Between the coils and the steel of a stepping motor's stator, this piece insulates the rear half against 1 kV; it also guides the wire from pole to pole and carries a 1.2 mm circuit board whose front lies 12.5 mm behind the stack's rear face. The stack is 32 mm high, with eight poles 8.5 mm wide and slots that run from 28.9 to 37.6 mm from the axis, and another insulator fills the front half. Each pole takes 23 turns of two 0.73 mm wires side by side in seven layers, 5.25 mm in all, laid by a needle that needs a 3 mm passage between neighbouring coils; eight barbed pins of 1 by 12 mm take the wire ends, in pairs on four adjacent poles, and the yearly need is 30,000.

PA6-GF30 is stiff enough to resist the winding pull and moulds all the wire guides in one shot.

The liners are 1.3 mm thick at the root and reach 15.7 mm into the slots, just short of mid-stack, with 0.5 degrees of draft. Over each pole end a 1.2 mm cap with rounded edges keeps the wire off the steel corners. Cheeks 6.45 mm high equal the cap plus the seven layers. Their lips wall in every layer and still leave the needle 3.1 mm.

A 2.4 mm slit in one cheek of each pole takes the first wires down to the bottom layer. Eight 2 mm posts stand between the poles, and seven of them guide the crossovers. Four posts end at 12.5 mm and support the board; the other four run on 3 mm, through the board, and locate it. The pins press into sockets 4 mm deep, in 3 mm bosses.

The part in CadQuery (millimetres):

```python
"""Rear insulator. With a slit for the start of each coil, posts for the crossovers and the board, and sockets for the terminal pins.

z = 0 is the stack's rear face, and z points away from the stack. Only STACK_FRONT, STACK_REAR and BOARD_FRONT count from the motor's mounting face.
"""

import cadquery as cq
from math import cos, dist, radians, sin, tan

STACK_FRONT = 15
STACK_LENGTH = 32
STACK_REAR = STACK_FRONT + STACK_LENGTH
LEAD_IN = 0.5
POLES = 8
POLE_ANGLE = 360 / POLES
POLE_W = 8.5
SHOE_BACK = 28.9  # from the axis to the inner end of the slots
YOKE = 37.6  # from the axis to the back of the slots
SLOT_R = 0.5
WIRE_PITCH = 0.75  # as it lies
LAYERS = 7
BUILD = LAYERS * WIRE_PITCH
TAIL_R = 0.7
DROP = 2 * TAIL_R - WIRE_PITCH / 2  # behind the cheek's face, where the strands go down its slit
PHASES = {"A": (4, 6, 0, 2), "B": (5, 7, 1, 3)}  # the poles in the order of winding
LINER_PLAY = 0.05  # at the root; the draft widens it toward the tip
LINER_T = 1.3
LINER_DEPTH = STACK_LENGTH / 2 - 0.3
MOULD_DRAFT = 0.5
CAP_H = 1.2
CAP_R = 1.15
CHEEK_H = CAP_H + BUILD
WINDOW_IN = SHOE_BACK + LINER_PLAY + LINER_T
WINDOW_OUT = YOKE - LINER_PLAY - LINER_T
FORMER = POLE_W / 2 + LINER_PLAY + LINER_T  # half the width of a lined pole
LIP_REACH = FORMER + BUILD  # liners and inner cheeks wall in every layer, and leave a mouth of 3.1 for the needle
SLIT_W = 2.4  # in one rear cheek of each pole, for the start of its coil
POST_D = 2
POST_CIRCLE = 36.6
POST_RIB_T = 2.2  # each post stands on a rib in a corner of the outer cheek
POST_RIB_L = 2.5
PEGS = (0, 2, 5, 7)  # these posts run on through the board, and enter it 1 mm before the pins do
PEG_H = 3
PIN_D = 1
PIN_POINT = 0.3
PIN_DEPTH = 4
PIN_BOSS_D = 3
WRAP_R = (PIN_D + WIRE_PITCH) / 2
PIN_X = WINDOW_IN - DROP - WRAP_R
PIN_Y = 7
BOARD_FRONT = 59.5


def turned(point, angle):
    """A point of the plane, turned about the axis."""
    x, y = point
    a = radians(angle)
    return x * cos(a) - y * sin(a), x * sin(a) + y * cos(a)


def lean(height, angle):
    return height * tan(radians(angle))


def level(depth):
    return cq.Workplane("XY", origin=(0, 0, depth))


POSTS = [turned((POST_CIRCLE, 0), (k + 0.5) * POLE_ANGLE) for k in range(POLES)]
PEG_PLACES = [POSTS[k] for k in PEGS]
START_POLES = [poles[0] for poles in PHASES.values()]
FINISH_POLES = [poles[-1] for poles in PHASES.values()]
PINS = {(pole, lane): turned((PIN_X, lane * PIN_Y), pole * POLE_ANGLE) for pole in START_POLES + FINISH_POLES for lane in (-1, 1)}


def octagon_corners(flats):
    return [turned((flats / 2, lean(flats / 2, POLE_ANGLE / 2)), k * POLE_ANGLE) for k in range(POLES)]


def lip_end(x):
    """The lips of two neighbouring poles end parallel to each other."""
    return LIP_REACH - lean(WINDOW_IN - x, POLE_ANGLE / 2)


def liner_outline(depth):
    """The wall that lines one slot, open at its mouth, as thin as the draft leaves it at this depth."""
    loss = lean(depth, MOULD_DRAFT)

    def side(inset):
        lip = SHOE_BACK + inset
        half = [
            (lip, lip_end(lip) - loss / cos(radians(POLE_ANGLE / 2))),
            (lip, POLE_W / 2 + inset),
            (YOKE - inset, POLE_W / 2 + inset),
        ]
        back = (YOKE - inset, lean(YOKE - inset, POLE_ANGLE / 2))
        return [*half, back, *[turned((x, -y), POLE_ANGLE) for x, y in reversed(half)]]

    outer = side(LINER_PLAY + loss)
    inner = side(LINER_PLAY + LINER_T - loss)
    points = [cq.Vector(x, y, -depth) for x, y in outer + inner[::-1]]
    face = cq.Face.makeFromWires(cq.Wire.makePolygon(points, close=True))
    slot_corners = [outer[k] for k in (1, 2, 4, 5)]
    rounded = [v for v in face.Vertices() if any(dist(c, (v.X, v.Y)) < 1e-4 for c in slot_corners)]
    return face.fillet2D(SLOT_R + 0.1 - loss, rounded).outerWire()


def insulator():
    # the window in the outer cheek is widest at the top
    window = (
        level(CHEEK_H)
        .polyline(octagon_corners(2 * (WINDOW_OUT + lean(CHEEK_H, MOULD_DRAFT))))
        .close()
        .extrude(-CHEEK_H, taper=MOULD_DRAFT)
    )
    piece = (
        level(0)
        .polyline(octagon_corners(2 * (YOKE - LINER_PLAY)))
        .close()
        .extrude(CHEEK_H, taper=MOULD_DRAFT)
        .cut(window)
    )
    back = WINDOW_IN - LINER_T
    inner_cheek = (
        level(0)
        .polyline([(back, -lip_end(back)), (WINDOW_IN, -LIP_REACH), (WINDOW_IN, LIP_REACH), (back, lip_end(back))])
        .close()
        .extrude(CHEEK_H, taper=MOULD_DRAFT)
    )
    cap = (
        cq.Workplane("XY", origin=(back + 0.1, 0, 0))
        .box(WINDOW_OUT - WINDOW_IN + 1.5 * LINER_T, 2 * FORMER, CAP_H, centered=(False, True, False))
        .edges("|X and >Z")
        .fillet(CAP_R)
    )
    liner = cq.Workplane(obj=cq.Solid.makeLoft([liner_outline(0), liner_outline(LINER_DEPTH)], True))
    pole = cap.union(inner_cheek).union(liner)
    for k in range(POLES):
        piece = piece.union(pole.rotate((0, 0, 0), (0, 0, 1), k * POLE_ANGLE))
    return piece


post_h = BOARD_FRONT - STACK_REAR - CHEEK_H
ribs = (
    level(0)
    .polarArray(POST_CIRCLE + POST_RIB_L / 2, POLE_ANGLE / 2, 360, POLES)
    .slot2D(POST_RIB_L + POST_RIB_T, POST_RIB_T)
    .extrude(CHEEK_H, taper=MOULD_DRAFT)
)
posts = (
    level(CHEEK_H)
    .pushPoints([place for place in POSTS if place not in PEG_PLACES])
    .circle(POST_D / 2)
    .extrude(post_h, taper=MOULD_DRAFT)
)
pegs = (
    level(CHEEK_H)
    .pushPoints(PEG_PLACES)
    .circle(POST_D / 2)
    .extrude(post_h + PEG_H, taper=MOULD_DRAFT)
    .faces(">Z")
    .edges()
    .fillet(LEAD_IN)
)
bosses = (
    level(0)
    .pushPoints(list(PINS.values()))
    .circle(PIN_BOSS_D / 2)
    .extrude(CHEEK_H, taper=MOULD_DRAFT)
)
slit = level(CHEEK_H).rect(2 * LINER_T, SLIT_W).extrude(-BUILD, taper=MOULD_DRAFT)
cheeks = [WINDOW_IN - LINER_T / 2 if pole in START_POLES else WINDOW_OUT + LINER_T / 2 for pole in range(POLES)]

piece = insulator()
for pole, x in enumerate(cheeks):
    piece = piece.cut(slit.translate((x, 0, 0)).rotate((0, 0, 0), (0, 0, 1), pole * POLE_ANGLE))
piece = piece.union(ribs).union(posts).union(pegs).union(bosses)
piece = (
    piece.copyWorkplane(level(CHEEK_H))
    .pushPoints(list(PINS.values()))
    .cskHole(PIN_D, PIN_D + 2 * PIN_POINT, 90, PIN_DEPTH)
)

result = piece
```
